The last joint of our robot arm and its tool flange need a piece between them. It also has to close a ring of lights that lies in slots in the tool flange's upper face.

Heights are from the tool's mounting face.
- Tool flange: top face at 32.5 mm, 77 mm across, with a spigot 55.97 mm in diameter and 2 mm high. It has eight M3 threads on a 62 mm circle. The lights end 0.4 mm under its top face.
- Joint: its face is at 45 mm, with a pilot 51.97 mm in diameter and 2.5 mm high. It has eight screw places on the same circle and a 3 mm dowel hole on it, 22.5 degrees from the nearest screw. The joint is twisted home against the dowel. Its housing, 77 mm across, turns 0.4 mm above that face. A notch in the housing's rim shows the zero: there it stands 191 degrees round from the dowel hole, counter-clockwise as seen from the joint.

It carries a 5 kg tool and a peak torque of 28 N m. Wires pass through the middle. The arm's zero position must be readable at the rim. We build 1,500 arms a year.

The piece is a flat ring, 77 mm across and 12.5 mm high, flush with both neighbours. It is turned from 6061-T6: light at the arm's end, and both registers can be cut true to each other.

Below, a 56 mm bore 2.5 mm deep takes the tool flange's spigot. Above, a 52 mm bore takes the joint's pilot and leaves the middle open for the wires.

The eight holes on 62 mm are plain, 3.4 mm. One set of long M3 screws then clamps joint, ring and tool flange together. At 2.2 kN each and a friction of 0.15 they hold 8 × 2,200 × 0.15 × 0.031 = 82 N m against 28. The flat lower face bears on the metal between the light slots and never on the lights.

The dowel's hole is 4.5 mm deep in the top face. A 2 mm cutter, set over the rim's edge, leaves a notch 0.7 mm deep as the zero mark.

The part in CadQuery (millimetres):

```python
"""Tool adapter."""

import math
import cadquery as cq

FLANGE = 100
LEAD_IN = 0.4
CLEAR = {2: 2.4, 2.5: 2.9, 3: 3.4, 4: 4.5, 5: 5.5, 6: 6.6, 8: 9}


def polar(radius, angle):
    return radius * math.cos(math.radians(angle)), radius * math.sin(math.radians(angle))


class SMALL:
    # housing and cap
    od, cross = 77, 55
    # coupling between a joint and the next link
    pilot, rim, dowel = 52, 4.5, 3
    link_circle, link_count, link_screw = 62, 8, 3


MARK_D, MARK_DEEP, MARK_LEN = 2, 0.7, 4  # the zero marks at the seams
RING_TOP = FLANGE - SMALL.cross
RING_SEAM = 32.5
RING_SPIGOT = (56, 2)
LIGHT_START = -11
BUTTON_ANGLES = (180, 270)

ADAPTER_MARK = polar(SMALL.od / 2 + MARK_D / 2 - MARK_DEEP, BUTTON_ANGLES[0] - LIGHT_START)  # the zero mark, 191 degrees round from the dowel's hole, where the housing's notch stands at zero

j, (spigot, high), c = SMALL, RING_SPIGOT, LEAD_IN

# Half the section, in radius and height
adapter = (
    cq.Workplane("XZ")
    .polyline([
        (spigot / 2 + c, RING_SEAM),
        (j.od / 2 - 0.2, RING_SEAM),
        (j.od / 2, RING_SEAM + 0.2),
        (j.od / 2, RING_TOP - 0.3),
        (j.od / 2 - 0.3, RING_TOP),
        (j.pilot / 2 + c, RING_TOP),
        (j.pilot / 2, RING_TOP - c),
        (j.pilot / 2, RING_SEAM + high + 0.5),
        (spigot / 2, RING_SEAM + high + 0.5),
        (spigot / 2, RING_SEAM + c),
    ])
    .close()
    .revolve(360, (0, 0), (0, 1))
)

top = cq.Workplane("XY", origin=(0, 0, RING_TOP))
link_holes = (
    top.polarArray(j.link_circle / 2, 180 / j.link_count, 360, j.link_count)
    .circle(CLEAR[j.link_screw] / 2)
    .extrude(RING_SEAM - RING_TOP)
)
dowel_hole = (
    cq.Workplane("XZ", origin=(j.link_circle / 2, 0, RING_TOP))
    .polyline([(0, 0), (j.dowel / 2, 0), (j.dowel / 2, -j.rim), (0, -j.rim - 0.3 * j.dowel)])
    .close()
    .revolve(360, (0, 0), (0, 1))
)
mark = top.pushPoints([ADAPTER_MARK]).circle(MARK_D / 2).extrude(-MARK_LEN)

result = adapter.cut(link_holes).cut(dowel_hole).cut(mark)
```
